A welding lathe's bed has two side tubes, 323.8 mm apart inside and 152.4 mm high. It needs two cross members between them, 40 a year. Take the lead screw's axis as datum: it runs midway between the tubes, 31 mm below their top.

At one place the member carries the screw's end bearing, an oval flange unit with two M10 bolts 90 mm apart, level with the axis. The 28 mm screw thread reaches 5 mm into the member. A nut block 100 mm wide also stops against it, and the handwheel can press it there with about 2 kN.

At the other place two 8 mm air hoses pass through, 100 mm to the side and 60 mm below the axis. Nothing may stand above the tubes.

The two places need different holes, but none of them clash, so one plate serves both and the welder can't mix them up. It is laser-cut from 12.7 mm S235, which welds straight to the tubes and gives the M10 bolts more than one diameter of thread.

The plate is 323.8 mm wide to fill the gap and 140 mm high. Its top stays 2 mm below the tubes. A 32 mm hole clears the screw by 2 mm all round, and a 50 mm hole lets the hoses be pulled through.

As a stop, the plate bends with 2,000 N × 324 mm / 4 = 162 N m. At the screw hole 108 mm of height is left, so the stress is 162,000 / (108 × 12.7² / 6) = 56 MPa, well inside S235.

The part in OpenSCAD (millimetres):

```openscad
// Cross plate.

$fn = 96;

T13 = 12.7;
WAY_Z = 400;
WAY_H = 17;
SIDE_W = 76.2;
SIDE_Y = 200;
SIDE_TOP = WAY_Z - WAY_H;
BED_INSIDE = 2 * SIDE_Y - SIDE_W;
CROSS_H = 140;
HOSE_WAY = 50;
HOSE_Y = 100;
HOSE_Z = 292;
SCREW_Z = 352;
SCREW_WAY = 32;
UNIT_E = 90;  // bolt spacing

top = SIDE_TOP - 2 - SCREW_Z;

// A rectangle between two corners.
module panel(x0, x1, y0, y1) {
    translate([x0, y0])
        square([x1 - x0, y1 - y0]);
}

// Round holes at the given centres.
module pierce(diameter, centres) {
    for (c = centres)
        translate(c)
            circle(d = diameter);
}

linear_extrude(height = T13)
    difference() {
        panel(-BED_INSIDE / 2, BED_INSIDE / 2, top - CROSS_H, top);
        pierce(SCREW_WAY, [[0, 0]]);
        pierce(10, [[-UNIT_E / 2, 0], [UNIT_E / 2, 0]]);
        pierce(HOSE_WAY, [[HOSE_Y, HOSE_Z - SCREW_Z]]);
    }
```
